A steering servo for a toy car needs its lower end closed from the underside, z 0, up to z 11, where the cover meets a middle case of 40 x 20.2 mm with 1.6 mm corners and a rebate 38.95 x 19.15 mm wide and 0.55 mm deep, from its rim at z 11.15 up to z 11.7. Four 2 mm screws with heads 3.5 mm across and 0.8 mm high enter from below at x ±17.5, y ±7.6, and no head may stand proud; inside, a motor's 5 mm tail ends at z 2.2 on x -10.2, its solder tabs reach z 1.5, loose wires need the rest of the room, and a 7.2 mm wide cable grommet sits on the rim at the +x end. When the servo stands on a bench, 100 N pressed on its output comes down through the joint. Use is dry and dusty, and 200,000 are needed a year.

The wires and the motor's tail need depth, so this is a deep box: 1.2 mm walls and floor, with 1.5° of draft so that it leaves the mould easily. Glass-filled nylon keeps the thin walls stiff under the four screws.

A lip 0.6 mm thick and 0.7 mm high locates in the middle case's rebate with 0.075 mm of play a side. It seats on the rebate's floor, so the seam outside it stays 0.15 mm open. The 100 N spreads over more than 60 mm² of lip and screw columns, under 2 MPa. The lip is left off where the grommet sits, so the grommet bears on the plain rim.

Each corner is relieved 1 mm for a 0.8 mm screw head, and the floor inside is raised by the same 1 mm to stay 1.2 mm thick. Columns around the 2.3 mm screw holes carry the clamping force up to the joint.

A small ring under the motor's tail ends at z 1.9. If the motor ever comes loose, it drops only 0.3 mm.

The part in CadQuery (millimetres):

```python
"""Bottom cover."""

import cadquery as cq

CASE_L, CASE_W, CASE_R = 40, 20.2, 1.6  # at the lower seam, where the draft makes the case widest
WALL = 1.2
DRAFT = 0.5
COVER_DRAFT = 1.5
LOWER_SEAM = 11
TOP_L, TOP_W = 39.8, 20
LIP_T = 0.6
LIP_H = 0.7
EDGE_BREAK = 0.2
EDGE_R, ROOT_R = 0.3, 0.5  # outside edges, inside corners
RELIEF_R, RELIEF_H = 2, 1  # corner reliefs for the screw heads
STEP_DRAFT = 3
SCREW_X, SCREW_Y = 17.5, 7.6
SCREW_CLEAR = 2.3
COLUMN_D = 4.6
MODULE_1, PINION_1, WHEEL_1 = 0.3, 10, 50
MODULE_4, PINION_4, WHEEL_4 = 0.5, 12, 32
OUTPUT_X = 9.8
CENTRE_X = OUTPUT_X - MODULE_4 * (PINION_4 + WHEEL_4) / 2
MOTOR_X = CENTRE_X - MODULE_1 * (PINION_1 + WHEEL_1) / 2  # the motor's axis, two gear centre distances from the output's
DECK_Z = 19
END_ROOM = 0.3
MOTOR_L = 16
MOTOR_BOSS_D = 5
MOTOR_TAIL_H = 0.8
RIB_T = 1
NECK_W = 7.2
NECK_H = 2.8
SLEEVE_Z = LOWER_SEAM + NECK_H / 2  # it lies in a notch of the middle case, on the cover's rim


def level(z):
    return cq.Workplane("XY", origin=(0, 0, z))


def outline(length, width, inset=0):
    """Plan of the case, inset from its outer face."""
    return (
        cq.Sketch()
        .rect(length - 2 * inset, width - 2 * inset)
        .vertices()
        .fillet(CASE_R - inset)
    )


def room(length, width, mouth, floor, draft):
    """The hollow of a case part, from its mouth to its floor."""
    plan = cq.Sketch().rect(length - 2 * WALL, width - 2 * WALL).vertices().fillet(WALL)
    return (
        level(mouth)
        .placeSketch(plan)
        .extrude(floor - mouth, taper=draft)
        .faces(">Z" if floor > mouth else "<Z")
        .edges()
        .fillet(ROOT_R)
    )


def corner_bosses(diameter, top):
    """Four round bosses about the screws, merged into the walls."""
    limits = (
        level(WALL)
        .placeSketch(outline(TOP_L, TOP_W, WALL - 0.35))
        .extrude(top - WALL, taper=DRAFT)
    )
    return (
        level(WALL)
        .rarray(2 * SCREW_X, 2 * SCREW_Y, 2, 2)
        .circle(diameter / 2)
        .extrude(top - WALL, taper=DRAFT)
        .intersect(limits)
    )


def facing_down(z, x=0):
    return cq.Workplane(cq.Plane(origin=(x, 0, z), xDir=(1, 0, 0), normal=(0, 0, -1)))


lip_top = LOWER_SEAM + LIP_H
cover = (
    level(LOWER_SEAM)
    .placeSketch(outline(CASE_L, CASE_W))
    .extrude(-LOWER_SEAM, taper=COVER_DRAFT)
    .faces("<Z")
    .edges()
    .fillet(EDGE_R)
)
lip = (
    level(LOWER_SEAM)
    .placeSketch(outline(CASE_L, CASE_W, WALL - LIP_T))
    .extrude(LIP_H, taper=STEP_DRAFT)
)
cover = cover.union(lip).cut(room(CASE_L, CASE_W, lip_top, WALL, COVER_DRAFT))

# Screw columns on raised corner floors
for diameter, top in ((2 * (RELIEF_R + WALL), RELIEF_H + WALL), (COLUMN_D, lip_top)):
    cover = cover.union(corner_bosses(diameter, top))

# Corner reliefs and screw holes
reliefs = (
    cq.Sketch()
    .rarray(2 * (SCREW_X + RELIEF_R), 2 * (SCREW_Y + RELIEF_R), 2, 2)
    .rect(4 * RELIEF_R, 4 * RELIEF_R)
    .reset()
    .vertices()
    .fillet(RELIEF_R)
)
cover = cover.cut(level(0).placeSketch(reliefs).extrude(RELIEF_H))
cover = (
    cover.copyWorkplane(facing_down(RELIEF_H))
    .rarray(2 * SCREW_X, 2 * SCREW_Y, 2, 2)
    .cskHole(SCREW_CLEAR, SCREW_CLEAR + EDGE_BREAK, 60, depth=WALL - RELIEF_H)
)
cover = cover.cut(
    level(WALL)
    .rarray(2 * SCREW_X, 2 * SCREW_Y, 2, 2)
    .circle(SCREW_CLEAR / 2)
    .extrude(lip_top - WALL, taper=-DRAFT)
)

# Ring that backs up the motor's tail
cover = cover.union(
    level(WALL)
    .center(MOTOR_X, 0)
    .circle(MOTOR_BOSS_D / 2)
    .circle(MOTOR_BOSS_D / 2 - RIB_T)
    .extrude(DECK_Z - MOTOR_L - MOTOR_TAIL_H - END_ROOM - WALL)
)

# The lip is left off under the sleeve
cover = cover.cut(
    cq.Workplane("XY")
    .box(2 * WALL, NECK_W, NECK_H)
    .translate((CASE_L / 2 - WALL / 2, 0, SLEEVE_Z))
)

result = cover
```
